This plate is screwed to the lower end of a gripper's air cylinder and carries the two posts on which the fingers swing. Datum: the cylinder's axis, x towards the posts.

On top sits the cylinder, 29 mm square, with an 11 mm spigot 1.5 mm long round its rod. Ring dowels of 6.46 mm stand 2.5 mm out of it at (−9.9, −9.9) and (9.9, 9.9), round M5 screws that come from below. Underneath, a post 8 mm wide in x and 14.8 mm in y stands at x = ±36. Each has an M4 thread in its middle and two 2.5 mm pins at y = ±4.8, which stand up 2 mm. Two M3 stop screws, heads down, belong at x = ±14, y = 0.

Each post pushes or pulls with up to 150 N. Expect juice splashes and damp wiping. Quantity: 1,000 a year.

The load is modest and the outline flat, so this is 4 mm 6061 sheet, laser cut. The seats of dowels and posts follow in one jig, which keeps the posts true to the cylinder, and anodising comes last.

A 42 mm square covers the cylinder, and 15 mm arms reach out to 40 mm, just wide enough for the posts. The arms blend in with 5 mm radii. Where a blend ends, 26 mm out, 150 N × 10 mm on 40 mm³ gives 38 MPa.

The thickness follows from the post pins. Their blind holes are 2.3 mm deep and the drill's point reaches 3.1 mm, which would break through 3 mm sheet. The ring dowels stand out 1 mm further than the spigot, so they enter the reamed 6.5 mm seats first and locate the plate; the 11.2 mm centre hole then clears the spigot by 0.1 mm all round. The stop screws have M3 threads, the posts 4.5 mm clearance holes. Four 3.2 mm holes on a 31 mm square are spare.

The model, in FreeCAD:

```python
"""Base plate."""

import FreeCAD as App
import Part
from FreeCAD import Vector
import math

LEAD_IN = 0.3
M3 = 3
M3_CLEAR, M4_CLEAR = 3.2, 4.5
DRILL_POINT = 118
NEMA_PITCH = 31  # a NEMA 17 motor's square of holes
MOUNT_PITCH = 19.8
MOUNT_RECESS_D = 6.5
SPIGOT_D = 11
BASE_L, BASE_W, BASE_T = 80, 42, 4
ARM_W = 15
BASE_CORNER_R, BASE_BLEND_R = 3, 5
ROD_HOLE_D = SPIGOT_D + 0.2  # clears the cylinder's spigot
STOP_SCREW_X = 14  # their heads stop the piston rod's travel once the fingers' soft tips have met and given way
PIVOT_X = 36
DOWEL_Y = 4.8
DOWEL_HOLE_D, DOWEL_HOLE_DEPTH = 2.6, 2.3  # blind in the base plate
MOUNT_HOLES = [(side * MOUNT_PITCH / 2, side * MOUNT_PITCH / 2) for side in (-1, 1)]
DOWEL_HOLES = [(x, y) for x in (PIVOT_X, -PIVOT_X) for y in (DOWEL_Y, -DOWEL_Y)]


def upright_edges(shape, x, y):
    """The upright edges at (±x, ±y)."""
    return [e for e in shape.Edges if math.hypot(abs(e.CenterOfMass.x) - x, abs(e.CenterOfMass.y) - y) < 0.01]


def mouths(shape, *diameters):
    """The round edges of these diameters."""
    return [e for e in shape.Edges if isinstance(e.Curve, Part.Circle) and any(abs(2 * e.Curve.Radius - d) < 0.001 for d in diameters)]


def holes(d, points):
    """Holes through the plate, as bodies to subtract."""
    return [Part.makeCylinder(d / 2, BASE_T, Vector(x, y, 0)) for x, y in points]


def blind_hole(d, depth):
    """A drilled hole from z = 0 up, with its lead-in and the drill's point, as a body to subtract."""
    r = d / 2
    lead_in = Part.makeCone(r + LEAD_IN, r, LEAD_IN)
    bore = Part.makeCylinder(r, depth - LEAD_IN, Vector(0, 0, LEAD_IN))
    point = Part.makeCone(r, 0, r / math.tan(math.radians(DRILL_POINT / 2)), Vector(0, 0, depth))
    return lead_in.multiFuse([bore, point])


square = Part.makeBox(BASE_W, BASE_W, BASE_T, Vector(-BASE_W / 2, -BASE_W / 2, 0))
arms = Part.makeBox(BASE_L, ARM_W, BASE_T, Vector(-BASE_L / 2, -ARM_W / 2, 0))
base = square.fuse(arms).removeSplitter()
base = base.makeFillet(BASE_CORNER_R, upright_edges(base, BASE_W / 2, BASE_W / 2))
base = base.makeFillet(BASE_BLEND_R, upright_edges(base, BASE_W / 2, ARM_W / 2))

base = base.cut(holes(ROD_HOLE_D, [(0, 0)]) + holes(MOUNT_RECESS_D, MOUNT_HOLES))
top_mouths = [e for e in mouths(base, ROD_HOLE_D, MOUNT_RECESS_D) if e.CenterOfMass.z > BASE_T / 2]
base = base.makeChamfer(LEAD_IN, top_mouths)

base = base.cut(
    holes(M4_CLEAR, [(-PIVOT_X, 0), (PIVOT_X, 0)])
    + holes(M3_CLEAR, [(x * NEMA_PITCH / 2, y * NEMA_PITCH / 2) for x in (-1, 1) for y in (-1, 1)])
    + holes(M3, [(-STOP_SCREW_X, 0), (STOP_SCREW_X, 0)])
)

dowel_hole = blind_hole(DOWEL_HOLE_D, DOWEL_HOLE_DEPTH)
base = base.cut([dowel_hole.translated(Vector(x, y, 0)) for x, y in DOWEL_HOLES])

result = base
Part.show(result)
```
